A 3 m busbar trunking length needs the rear half of its casing, 2996 mm long, which holds the live core, carries earth current and hangs in brackets that grip a section 92 mm high and 27.5 mm deep by edge lips 9 mm high. Measured from the front sheet's outer face and the centreline, it must take that 0.8 mm sheet, 90.4 mm wide with edges turned up to 7.8 mm, and hold it for good once the core is in; a joint sleeve, 81.2 mm wide inside with its floor 19.1 mm behind the face, slides over the back. Four pillars with 6.8 mm necks stand 78 mm from the ends and 34.1 mm off centre, 16.9 mm long between the sheets, and two 3 mm rivets hold the sleeve 13 mm from one end, 33 mm off centre. The span is up to 3 m with 13 kg on it; 30,000 a year, at low metal cost.

One constant section nearly 3 m long, 30,000 times a year, suits roll forming from 0.8 mm galvanised DX51D, with the holes punched in the strip first. Steel is cheap, stiff and conducts the earth current; this section has 122 mm² of it.

The trough is 80 mm wide outside, which leaves the sleeve 0.6 mm on each side. Its floor lies 18.5 mm behind the front face, so the pillars find their 16.9 mm between the sheets. At the top the wall turns outward into a ledge that carries the front sheet, then up into the lip, 92 mm over all and 9 mm high.

The lip's last 4 mm fold back down over the front sheet's turned-up edge. The lips leave the rolls straight and are closed only after the core and front sheet are in. This hem needs no screws, and it gives the brackets a doubled, smooth edge. The outside is painted; the inside stays bare for the earth bond.

The model, in OpenSCAD:

```openscad
// Rear shell. Its lips are seamed over the front shell's once the core is in.

$fn = 96;
eps = 0.1;

LENGTH = 3000;  // from joint to joint
HEIGHT = 92;
DEPTH = 27.5;
BUTT = 2;  // from a cut end to the joint's middle
CASING_L = LENGTH - 2 * BUTT;
TROUGH = 80;
LIP = 9;
SHEET = 0.8;
HEM = 4;
BACK = LIP - DEPTH;
PILLAR_X = 78;
SCREW_Y = 34.1;
NECK_D = 6.8;
RIVET_HOLE = 3.1;
DIMPLE_X = 15;
DIMPLE_Y = 33;
SCREW_X = PILLAR_X + BUTT;
JOINT_HOLES = [for (x = [SCREW_X, -SCREW_X], y = [SCREW_Y, -SCREW_Y]) [x, y]];
CASING_HOLES = [for (p = JOINT_HOLES) [(p.x - BUTT + LENGTH) % LENGTH, p.y]];
DIMPLES = [[DIMPLE_X, DIMPLE_Y], [DIMPLE_X, -DIMPLE_Y]];
CHANNEL_RIVETS = [for (p = DIMPLES) [p.x - BUTT, p.y]];

// Each fold: flat before it, angle, inner radius
REAR_SHELL = [
    [TROUGH / 2 - 2 * SHEET, 90, SHEET],
    [-BACK - 5 * SHEET, -90, SHEET],
    [(HEIGHT - TROUGH) / 2 - 3 * SHEET, 90, SHEET],
    [LIP - 1.5 * SHEET, 180, SHEET / 2]
];

function reverse(points) = [for (i = [len(points) - 1 : -1 : 0]) points[i]];
function flip(points) = [for (p = points) [-p.x, p.y]];

// One face of the folded strip, from the point at, heading along the angle way
function strip_face(t, rise, folds, leg, at, way = 0, i = 0) =
    i == len(folds)
    ? [at + leg * [cos(way), sin(way)]]
    : let (
        flat = folds[i][0],
        angle = folds[i][1],
        r = folds[i][2] + (angle > 0 ? t - rise : rise),
        side = sign(angle),
        centre = at + flat * [cos(way), sin(way)] + side * r * [-sin(way), cos(way)],
        steps = ceil($fn * abs(angle) / 360),
        arc = [for (k = [0 : steps])
            let (a = way + angle * k / steps)
            centre + side * r * [sin(a), -cos(a)]]
    )
    concat(arc, strip_face(t, rise, folds, leg, arc[steps], way + angle, i + 1));

// Section of a strip that is folded alike on both sides of x = 0.
module bent_section(t, z, folds, leg) {
    outer = strip_face(t, 0, folds, leg, [0, z]);
    inner = strip_face(t, t, folds, leg, [0, z + t]);
    polygon(concat(outer, reverse(inner), flip(inner), reverse(flip(outer))));
}

module holes(places, d) {
    for (p = places)
        translate([p.x, p.y, BACK - eps])
            cylinder(d = d, h = SHEET + 2 * eps);
}

difference() {
    rotate([90, 0, 90])
        linear_extrude(CASING_L)
            bent_section(SHEET, BACK, REAR_SHELL, HEM);
    holes(CASING_HOLES, NECK_D);
    holes(CHANNEL_RIVETS, RIVET_HOLE);
}
```
